- Hangs a robot's 1.7 kg screen head on its nodding axis. Datum: that axis, at mid-width.
- Two flanged bearings 8 x 16 x 5, flange 1.1 mm thick, with their inner faces 36.9 mm each side of centre and the flanges inside.
- Head plate: its flat back lies 48 mm in front of the axis, with M4 threads at ±20 mm, 40 and 66 mm up.
- Neck sleeve between the bearings: about 36 mm radius, with a shield in front that is 71 mm wide and ends 8 mm below the axis. Nothing may touch it from 23 degrees up to 18 down.
- Servo on the left, on 25 mm standoffs: M3, 34.9 mm in front and 14.7 mm behind the axis, 5 mm above and below it.
- A stop bar crosses 18 mm in front of the axis, held by M4 screws.
- Torque 3 N m; quantity 1,000 a year.

The head must reach round the neck to its axis, so I bend a U from 3 mm 5052-H32, 82 mm across the outside. The cheeks run 2 mm clear of the sleeve, and the bearings' flanges rest on their inner faces.

The web could be deeper, but the shield is in its way. I start it 12 mm above the axis. With the head 18 degrees down, its lower edge comes to 3.4 mm below the axis and still clears the shield by over 4 mm. Only the cheeks go lower. A tongue, 60 mm wide, rises from the web to the four M4 screws of the head plate.

Bending never leaves two holes perfectly in line, so both bearing seats are reamed in one pass afterwards. The servo's standoffs screw into tapped holes in the left cheek, which alone carries the 3 N m to the web. Even beside the bearing seat that is less than 12 MPa. The web works harder, as the torque twists it between cheek and tongue: 3000 / (0.31 x 26 x 3²) is 41 MPa of shear. The alloy yields at about 110, so it holds.

The model, in build123d:

```python
"""Tilt cradle. The origin lies 980 mm below the nodding axis, at mid-width; -y is forward, +x is the servo's side."""

from build123d import *

TILT_Z = 980
PANEL = 2.5
HEAD_SEAM_Y, BEZEL_DEPTH = -52, 12
DISPLAY_T = 11.5
THICK = 3
MEDIUM = 2
CLEAR = {3: 3.4, 4: 4.5, 5: 5.5}  # screw holes
SERVO_CASE = (40.4, 20)
SERVO_AXIS = 10.1
SERVO_HOLES = (49.5, 10)
SHOULDER_BEARING, PAN_BEARING, TILT_BEARING = (12, 14.9, 15.4, 21, 5), (25, 28.8, 29.3, 37, 7), (8, 10.6, 11, 16, 5)  # 6801, 6805, F688: diameters of both rings, width
PRESS = 0.01  # the seats of the outer rings are M7
SHOULDER_SEAT_D, PAN_SEAT_D, TILT_SEAT_D = (bearing[3] - PRESS for bearing in (SHOULDER_BEARING, PAN_BEARING, TILT_BEARING))
CRADLE_X, CRADLE_H, CRADLE_BACK, CRADLE_SCREWS = 41, 26, 20, ((20, 1020), (20, 1046))
CRADLE_WEB_Z = 992  # the web stays above the chin shield
TILT_STANDOFF = 25
TILT_SERVO_X = CRADLE_X + TILT_STANDOFF
STOP_BAR_R = 18
DISPLAY_BACK = HEAD_SEAM_Y - BEZEL_DEPTH + PANEL + DISPLAY_T


def pairs(spots):
    return [(side * x, *rest) for x, *rest in spots for side in (1, -1)]


def grid(w, h, x=0, y=0):
    return [(x + i * w / 2, y + j * h / 2) for j in (1, -1) for i in (1, -1)]


def folded(t, *line):
    """The section of a sheet along its middle line, with square bends of inner radius t."""
    line = [Vector(*point) for point in line]
    lefts = [Vector(0, 0, 1).cross(b - a).normalized() for a, b in zip(line, line[1:])]
    mitres = [lefts[0], *(a + b for a, b in zip(lefts, lefts[1:])), lefts[-1]]
    sides = {side: [point + mitre * (side * t / 2) for point, mitre in zip(line, mitres)] for side in (1, -1)}
    section = Face(Wire.make_polygon(sides[-1] + sides[1][::-1]))
    for k in range(1, len(line) - 1):
        for side, points in sides.items():
            inner = side * lefts[k - 1].cross(lefts[k]).Z > 0
            section = section.fillet_2d(t if inner else 2 * t, [section.vertices().sort_by_distance(points[k])[0]])
    return section


def holes(plane, spots, d, depth=None):
    """Holes in the piece that is being built: through all, or so deep to each side of the plane."""
    with Locations([plane.location * Pos(*spot) for spot in spots]):
        Cylinder(d / 2, 2 * (depth or 1500), mode=Mode.SUBTRACT)


def at(origin, z_dir, x_dir=None):
    return Plane(origin=origin, z_dir=z_dir, x_dir=x_dir).location


TILT_PLACE = at((0, 0, TILT_Z), (1, 0, 0), (0, 0, 1))
TILT_SERVO_PLACE = at((TILT_SERVO_X, 0, TILT_Z), (-1, 0, 0), (0, 1, 0))
SERVO_MIDDLE = SERVO_AXIS - SERVO_CASE[0] / 2
SERVO_SCREWS = grid(*SERVO_HOLES, x=SERVO_MIDDLE)

cheek, web = CRADLE_X - THICK / 2, DISPLAY_BACK + MEDIUM + THICK / 2
root, low, high = web + 2 * THICK, TILT_Z - CRADLE_H / 2, CRADLE_WEB_Z + CRADLE_H
with BuildPart() as cradle:
    extrude(Plane.XY.offset(CRADLE_WEB_Z) * folded(THICK, (-cheek, root + 1), (-cheek, web), (cheek, web), (cheek, root + 1)), CRADLE_H, dir=(0, 0, 1))
    for side in (1, -1):
        with BuildSketch(Plane.YZ.offset(side * cheek)) as flank:  # reaches down to the axle, beside the neck sleeve
            Polygon((root, high), (root, low), (CRADLE_BACK, low), (CRADLE_BACK, low + CRADLE_H), (root + 14, high), align=None)
            fillet(flank.vertices().filter_by_position(Axis.Y, low - 1, low + CRADLE_H + 1), 6)
        extrude(amount=THICK / 2, both=True)
    with BuildSketch(Plane.XZ.offset(-web)):
        with Locations((0, CRADLE_WEB_Z + 1)):
            RectangleRounded(2 * CRADLE_SCREWS[-1][0] + 20, CRADLE_SCREWS[-1][1] + 9 - CRADLE_WEB_Z, 6, align=(Align.CENTER, Align.MIN))
    extrude(amount=THICK / 2, both=True)
    holes(Plane.XZ, pairs(CRADLE_SCREWS), CLEAR[4])
    holes(Plane(TILT_PLACE), [(0, 0)], TILT_SEAT_D)
    holes(Plane(TILT_PLACE), [(0, STOP_BAR_R)], CLEAR[4])
    holes(Plane(TILT_SERVO_PLACE * Pos(0, 0, TILT_STANDOFF)), SERVO_SCREWS, 3, 5)  # tapped M3

result = cradle.part
```
